Inside a welded cabinet frame, two upright posts carry a heavy column that hangs in front of them, and their tops need steadying. From the inner face of a fore-and-aft rail, the posts are centred at 191 and 416 mm. They are 40 mm square, as is the rail, and their tops end level with the rail's underside. The column pulls each post top forward with about 70 N. A sheet deck lies over the rail and this member, so their tops must be level. All of the frame is 304 stainless, indoors and dry, and 20 are needed a year.

The member is a short cantilever from the rail, lying across both post tops. A piece of the frame's own 40 mm square 304 tube does it: its height matches the rail's, so the deck lies flat, and it welds to everything round it. Sawn to 436 mm, it runs from the rail's face to the outer face of the far post.

Nothing is screwed to it, so the wall can be light, 2 mm. The two pulls make 70 x (191 + 416) = 42 N m at the rail. With a section modulus of about 3,300 mm³ that is 13 MPa, and the far end moves about 0.17 mm. A thicker wall would only add weight and welding heat. Both ends are cut square, and there are no holes.

The part in FreeCAD (millimetres):

```python
"""Post tie, built about its own middle: the rail's inner face is at x = -218.
CROSS_X (the rail, on the left) and COLUMN_POSTS_X are centre lines, measured from the cabinet's middle."""

import FreeCAD as App
import Part
from FreeCAD import Vector

TUBE = 40
LIGHT_WALL = 2
TUBE_R = 6
CROSS_X = 416
COLUMN_POSTS_X = (-205, 20)


def bar(length, size, r):
    """Square bar along x, centred on the origin; r rounds its long edges."""
    box = Part.makeBox(length, size, size, Vector(-length / 2, -size / 2, -size / 2))
    return box.makeFillet(r, [e for e in box.Edges if e.BoundBox.XLength > length / 2])


def tube(length, wall):
    """Square frame tube along x."""
    return bar(length, TUBE, TUBE_R).cut(bar(2 * length, TUBE - 2 * wall, TUBE_R - wall))


TIE_X = (TUBE / 2 - CROSS_X, COLUMN_POSTS_X[1] + TUBE / 2)

tie = tube(TIE_X[1] - TIE_X[0], wall=LIGHT_WALL)

result = tie
Part.show(result)
```
